Needed: 200,000 plugs a year to close the spring end of a hydraulic door closer, each with an adjusting screw passing through it. Heights are from the inner end of the tube's thread, outward.

- Tube: M40 x 1.5 internal thread from 0 to 6 mm, then a 41 mm seal bore for a 37 x 2 O-ring; the tube ends at 10 mm, 45 mm outside but 44 mm over its last 2.5 mm.
- Screw: 10 mm stem, sealed by a 9.5 x 2 O-ring. Its 18 mm collar, 3 mm thick, thrusts outward on a 10.5 x 20 x 2 washer whose outer side lies at 4.7 mm.
- A sliding spring seat comes to 0.3 mm below zero; stay clear of it.
- A dial rests on the outer face at 12 mm, hooks 2 mm behind it over a 45 mm rim, and is kept from turning by two 3.4 mm pegs, 2 mm long, on a 14.5 mm radius.
- Oil at 120 bar, plus 2.5 kN from the springs.
- It is tightened from outside, with no room for a hexagon under the dial.

Pressure on the 41 mm seal gives 15.8 kN, and the springs bring the total to 18.3 kN, all of it on the thread. Over 5 mm of full thread that is about 40 MPa of shear, so soft C10C is enough. The blank is cold formed and pierced, then turned from both sides and zinc plated.

The inside is stepped. A 21 mm recess, 4.7 mm deep, takes washer and collar. Below it a 13.3 mm gland, 2.7 mm deep, holds the stem's O-ring, and the washer closes it. The ring is squeezed from 2 to 1.65 mm. The remaining 4.6 mm of floor has a 10.2 mm hole for the stem.

Outside, a 37.8 mm groove serves as O-ring seat and thread run-out, and a 2 mm flange stops on the tube and gives the dial its rim. Two blind 4 mm holes, 4 mm deep, take a face spanner and afterwards the dial's pegs.

The model, in CadQuery:

```python
"""Spring plug."""

from math import radians, tan
import cadquery as cq

GROOVE_W = 3
TUBE_D = 45
CAP_THREAD, CAP_THREAD_L, CAP_GROOVE, CAP_SEAL, CAP_IN, CAP_L = 40, 6, 37.8, 41, 10, 12
CAP_RECESS, CAP_RECESS_L, GLAND_D, GLAND_L, SPANNER_D, SPANNER_L, SPANNER_R = 21, 4.7, 13.3, 2.7, 4, 4, 14.5
POWER_D = 10


def turned(*outline):
    """The solid of revolution about z of an outline of (diameter, z)."""
    return (
        cq.Workplane("XZ")
        .polyline([(d / 2, z) for d, z in outline])
        .close()
        .revolve(360, (0, 0, 0), (0, 1, 0))
    )


def point(d):
    """The length of a 140 degree drill point."""
    return d / 2 * tan(radians(20))


def drilled(d, depth):
    return turned((0, 3), (d, 3), (d, -depth), (0, -depth - point(d)))


def threaded_nose(thread, length, groove):
    """A chamfered thread, and the O-ring groove that is its relief."""
    return [(thread - 2, 0), (thread, 1), (thread, length), (groove, length), (groove, length + GROOVE_W)]


gland = CAP_RECESS_L + GLAND_L
result = turned(
    (CAP_RECESS, 0),
    *threaded_nose(CAP_THREAD, CAP_THREAD_L, CAP_GROOVE),
    (CAP_SEAL - 0.1, CAP_THREAD_L + GROOVE_W),
    (CAP_SEAL - 0.1, CAP_IN),
    (TUBE_D, CAP_IN),
    (TUBE_D, CAP_L - 0.6),
    (TUBE_D - 1.2, CAP_L),
    (POWER_D + 0.2, CAP_L),
    (POWER_D + 0.2, gland),
    (GLAND_D, gland),
    (GLAND_D, CAP_RECESS_L),
    (CAP_RECESS, CAP_RECESS_L),
)
for x in (SPANNER_R, -SPANNER_R):
    result = result.cut(drilled(SPANNER_D, SPANNER_L).translate((x, 0, CAP_L)))  # for a face spanner
```
